At each front corner of an underwater vehicle's skid, a short post must carry the upper side rail on the rising end of the runner. Taking the ground as datum, the aluminium rail is 50 mm wide with its underside at 470 mm; the runner ends in an upright face, also 50 mm wide, reaching from 291 to 413 mm and set 50 mm behind the rail's front end. A tool on the bow puts 3 kN down through each post at 3 g, the whole skid floods with sea water, and 12 posts are needed a year.

The post has to meet two faces 50 mm wide, so a 50 × 50 × 8 mm box tube in 6061-T6 lets every weld run along a matching edge. It fills the 50 mm between the runner's end and the front of the rail.

It is sawn square at both ends, 184 mm long. The top butts under the rail. The foot ends at 286 mm, 5 mm below the runner's face, which leaves a ledge for the lower weld and closes the runner's open end.

Load is no problem: 3,000 N over 1,344 mm² is 2.2 MPa, and the 25 mm offset to the runner's face adds about 5 MPa.

The foot stays open, so water enters without a drilled hole. At most 0.2 L of air stays under the rail and shrinks with depth. Tumbling breaks the sawn edges.

The part in build123d (millimetres):

```python
"""Skid bow post, lying along x: x is the height above the ground, so the foot is at x = 286 and the top at x = 470."""

import math
from collections import namedtuple
from functools import cache
from build123d import *

Box3 = namedtuple("Box3", "w h wall")
SKID = Box3(50, 50, 8)
SKID_TOP = 520
SKID_BOW = -1025
KEEL_X, SLOPE_ANGLE = -560, 35


def facing(origin, z_dir, x_dir=None):
    return Location(Plane(origin=origin, x_dir=x_dir, z_dir=z_dir))


def polar(radius, angle, z=0):
    return Vector(radius * math.cos(math.radians(angle)), radius * math.sin(math.radians(angle)), z)


def drill(holes):
    """Cuts the holes of a table, each with its drill's point; threads are plain at the major diameter."""
    cutters = []
    for h in holes:
        r = h.d / 2
        mouth = [(h.major / 2, -1), (h.major / 2, h.thread), (r, h.thread)] if h.major else [(h.sink / 2, 0), (r, h.sink / 2 - r)] if h.sink else [(r, -1)]
        side = Face(Wire.make_polygon([(u, 0, v) for u, v in [(0, mouth[0][1]), *mouth, (r, h.depth), (0, h.depth + 0.6 * r)]]))
        cutters.append(facing(h.at, h.along) * Solid.revolve(side, 360, Axis.Z))
    if cutters:
        add(cutters, mode=Mode.SUBTRACT)


Member = namedtuple("Member", "section a b holes start end mounts", defaults=((), 0, 0, ()))


def member(m):
    with BuildPart() as tube:
        with BuildSketch(Plane.YZ.offset(m.a - m.section.w)):
            Rectangle(m.section.w, m.section.h)
            Rectangle(m.section.w - 2 * m.section.wall, m.section.h - 2 * m.section.wall, mode=Mode.SUBTRACT)
        extrude(amount=m.b - m.a + 2 * m.section.w)
        split(bisect_by=Plane((m.a, 0, 0), z_dir=polar(1, -m.start)))
        split(bisect_by=Plane((m.b, 0, 0), z_dir=-polar(1, -m.end)))
        drill([*m.holes, *m.mounts])
    return tube.part


SKID_UNDER = SKID_TOP - SKID.h
SLOPE = math.radians(SLOPE_ANGLE)
SLOPE_HEAD = SKID_BOW + SKID.w
SKID_BOW_POST = Member(SKID, round((KEEL_X - SLOPE_HEAD) * math.tan(SLOPE)) - 5, SKID_UNDER)


@cache
def make_skid_bow_post():
    return member(SKID_BOW_POST)


result = make_skid_bow_post()
```
